A vertical lifting screw hangs in two thrust ball bearings, one for each direction. I need the ring that backs each bearing's shaft washer: two a machine, 80 a year.

The washer has a bore of 25 and is 59 across, and its balls run on a circle of about 42. On one side the ring is held only by the screw's shoulder, 32 in diameter; on the other, by a lock nut whose face is about as wide. The journal between them is 25 k6.

If the slide's clamps slip, a cut of 53 kN goes through one ring. Otherwise it carries just the slide's weight. Ring, washer and screw turn together at 30 rpm, in oil.

The upper ring sits in an opening of 54.

Shoulder and nut both end at a diameter of 32, well inside the balls' circle. Without backing, the bearing's washer would dish under load. The collar is 50 in diameter, so it supports the washer past the balls, and it still clears the opening by 2 a side.

It is 8 thick. Shear round the shoulder is 53 000/(π × 32 × 8) = 66 N/mm². The pressure on the shoulder is higher: 53 000/269 mm² = 197 N/mm², on the ring between the bore's chamfer and 32. I use heat-treated 42CrMo4, so this face doesn't mark and let the screw go slack.

The bore is 25.1 and slides over the journal by hand, since the bearing does the centring.

Each is a slice of bar, faced on both sides and bored. Both faces are alike, so it can't be fitted the wrong way round.

CAD program (CadQuery, mm):

```python
"""Thrust collar."""

import cadquery as cq

PLAY = 0.05  # a side, between the bore and the journal
LIFT_BEARING = (25, 60, 24)  # 51405
THRUST_COLLAR = (50, 8)

diameter, thickness = THRUST_COLLAR
bore = LIFT_BEARING[0] + 2 * PLAY

collar = (
    cq.Workplane("XY")
    .circle(diameter / 2)
    .circle(bore / 2)
    .extrude(thickness)
    .edges("%CIRCLE")
    .chamfer(0.5)
)

result = collar
```
